- A front corner post of a rooftop fan cabinet: joins floor, lid and rain hood, and frames one edge of a removable side door.
- Datum: the cabinet's outer corner at its lower edge. X runs back along the side, Y inward along the front, Z up.
- Floor pan: skirt faces 1.2 inside the corner both ways, top at Z 55; 4 mm fixings at X 13.8 and 43.8, Z 17.
- Lid: inner top at Z 633.8, rim outside the post; fixings at the same X, Z 622.
- Hood: flange on the front face, fixings at Y 34.8, Z 100, 330 and 560.
- Door: flush with the side, edge at X 60. Its foam strip, X 63 to 69, needs a seat 20 behind the side face.
- Door bracket behind that seat: fixings at X 68, Z 87 and 146.
- With the intake filter blocked, suction of 250 Pa pulls the door on with about 70 N, shared with the post opposite.
- Rain and sun; 600 a year.

One folded strip can do all of this. I use 1.2 mm galvanised sheet, laser-cut and bent on the brake. In plan it has a 45 mm leg on the front for the hood, a 58 mm face on the side, a 20 mm step inward and a 20 mm lip. The step and lip form the door's rebate: the door has 2 mm of side play and its foam lands fully on the lip. The three bends also make the post stiff without thicker metal.

It is 632 mm tall, just under the lid. The step and lip are cut away below 55.5 mm, so they end half a millimetre above the floor while the outer face runs on down over the skirt.

Rivet holes are 4.8 mm where the post is the outer sheet, which takes up bend tolerance under the rivet's head. They are 4.2 mm where it lies inside and the rivet swells.

CAD program (CadQuery, mm):

```python
"""Far post: the left one, seen from the hood.

Origin in the middle of the cabinet's footprint, level with its lower edge; x runs back, y out toward this post, z up.
The brief's datum, the post's outer corner, is at (-303.8, 368.8, 0), and the brief's Y runs toward -y here.
"""

import cadquery as cq

SKIN = 1.2
RELIEF = 2.5  # thicknesses that a flange stops short of a corner
RIVET_HOLE, RIVET_FREE = 4.2, 4.8  # where a rivet swells, and under its head, which takes up the tolerance of the bends
LENGTH, WIDTH, HEIGHT = 610, 740, 635
END, SIDE = LENGTH / 2 - SKIN, WIDTH / 2 - SKIN  # outer faces of the posts
FLOOR = 55
TOP_GAP = 3
POST, POST_LEG, REBATE = 58, 45, 20
JAMB = END - POST
POST_RIVETS, RIVET_DROP, RIVET_RISE = (260, 290), 13, 17
BRACKET_RIVETS = [(8, 32), (8, 91)]
BRACKET_X = JAMB - 2
HOOD_RIVETS, HOOD_RIVET_Y = (100, 330, 560), 334

RIVET_Z = HEIGHT - RIVET_DROP
LID_RIVETS = [(-x, RIVET_Z) for x in POST_RIVETS]
BASE_RIVETS = [(-x, RIVET_RISE) for x in POST_RIVETS]
JAMB_RIVETS = [(u - BRACKET_X, FLOOR + v) for u, v in BRACKET_RIVETS]
CHEEK_RIVETS = [(HOOD_RIVET_Y, z) for z in HOOD_RIVETS]


def pierce(plane, origin, points, d):
    """Holes through the sheet at these points of a plane."""
    return cq.Workplane(plane, origin=origin).pushPoints(points).circle(d / 2).extrude(8, both=True)


# Plan of the post, from its leg round the cabinet's corner to the lip of the door's rebate
face = [
    (-END, SIDE - POST_LEG),
    (-END, SIDE),
    (-JAMB, SIDE),
    (-JAMB, SIDE - REBATE),
    (REBATE - JAMB, SIDE - REBATE),
]
back = [
    (SKIN - END, SIDE - POST_LEG),
    (SKIN - END, SIDE - SKIN),
    (-JAMB - SKIN, SIDE - SKIN),
    (-JAMB - SKIN, SIDE - REBATE - SKIN),
    (REBATE - JAMB, SIDE - REBATE - SKIN),
]
height = HEIGHT - TOP_GAP
post = cq.Workplane("XY").polyline(face + back[::-1]).close().extrude(height)

# Bends, with an inside radius of one thickness
outside = [face[1], face[2], back[3]]
inside = [back[1], back[2], face[3]]
for radius, corners in ((2 * SKIN, outside), (SKIN, inside)):
    for x, y in corners:
        post = post.edges(cq.selectors.NearestToPointSelector((x, y, height / 2))).fillet(radius)

# the rebate ends above the floor
post = post.cut(
    cq.Workplane("XY").box(2 * (JAMB + RELIEF * SKIN), WIDTH, FLOOR + 0.5, centered=(True, True, False))
)

result = (
    post.cut(pierce("XZ", (0, SIDE, 0), LID_RIVETS, RIVET_HOLE))
    .cut(pierce("YZ", (-END, 0, 0), CHEEK_RIVETS, RIVET_HOLE))
    .cut(pierce("XZ", (0, SIDE, 0), BASE_RIVETS, RIVET_FREE))
    .cut(pierce("XZ", (0, SIDE - REBATE, 0), JAMB_RIVETS, RIVET_FREE))
)
```
